The rotor of a 14 mm drone motor needs a ring round its magnets. It closes their magnetic circuit and keeps them from flying off at 50,400 rpm, the unloaded speed on a full battery.

Sizes in mm, heights above the motor's mounting face:
- Twelve arc magnets, 1 thick, 0.12 g each, form a circle 16.46 across outside, between heights 4.5 and 9.1. Each is 3.4 wide and drives about 0.9 T through its face.
- Above them is an aluminium bell: 16.48 across up to height 10.2, where it steps in to 15.7, which continues up to 11. The ring must locate on it, both centred and in height, and be bonded.
- The fixed base below ends at 2.6.
- Peak torque is 32 mN m.
- It must run true, weigh little and resist damp.
- 8,000 a year.

Only a magnetic metal can close the circuit, so the ring is steel, and a free-cutting grade suits 8,000 small turned pieces a year. It rusts, so it is painted, but only outside and on its end faces: the bore has just 0.01 mm of play a side on the bell, less than a coat of paint. The bore and the lip's seat stay bare, and the bonding adhesive, wiped all over them, keeps the damp off.

The flux sets the wall. Half of each magnet's 3.4 mm width returns each way round, so a 0.95 mm wall carries 0.9 x 1.7/0.95 = 1.6 T, close to what this steel takes. That makes the ring 18.4 mm outside on a 16.5 mm bore. Strength follows easily: at 50,400 rpm the ring's own mass and the magnets' pull give about 25 MPa of hoop stress.

At the top the bore closes to 15.8 mm, forming a lip that sits on the bell's step at 10.2 mm. It sets the height without a jig, while the main bore centres the ring with 0.02 mm of play. The ring runs from 4.1 to 10.7 mm and so covers the magnets' whole length.

It is turned from tube in one chucking, which keeps bore, lip and outside true.

CAD program (build123d, mm):

```python
"""Magnet ring."""

from build123d import *

LEAD_IN = 0.2
RING_D, RING_BORE, RING_Z, RING_H, RING_CHAMFER = 18.4, 16.5, 4.1, 6.6, 0.7
LIP_Z = 10.2
LIP_BORE = 15.8

top = RING_Z + RING_H
with BuildPart() as ring:
    with BuildSketch(Plane.XZ):
        Polygon((RING_BORE / 2 + LEAD_IN, RING_Z), (RING_D / 2, RING_Z), (RING_D / 2, top - RING_CHAMFER), (RING_D / 2 - RING_CHAMFER, top), (LIP_BORE / 2, top),
                (LIP_BORE / 2, LIP_Z), (RING_BORE / 2, LIP_Z), (RING_BORE / 2, RING_Z + LEAD_IN), align=None)
    revolve(axis=Axis.Z)

result = ring.part
```
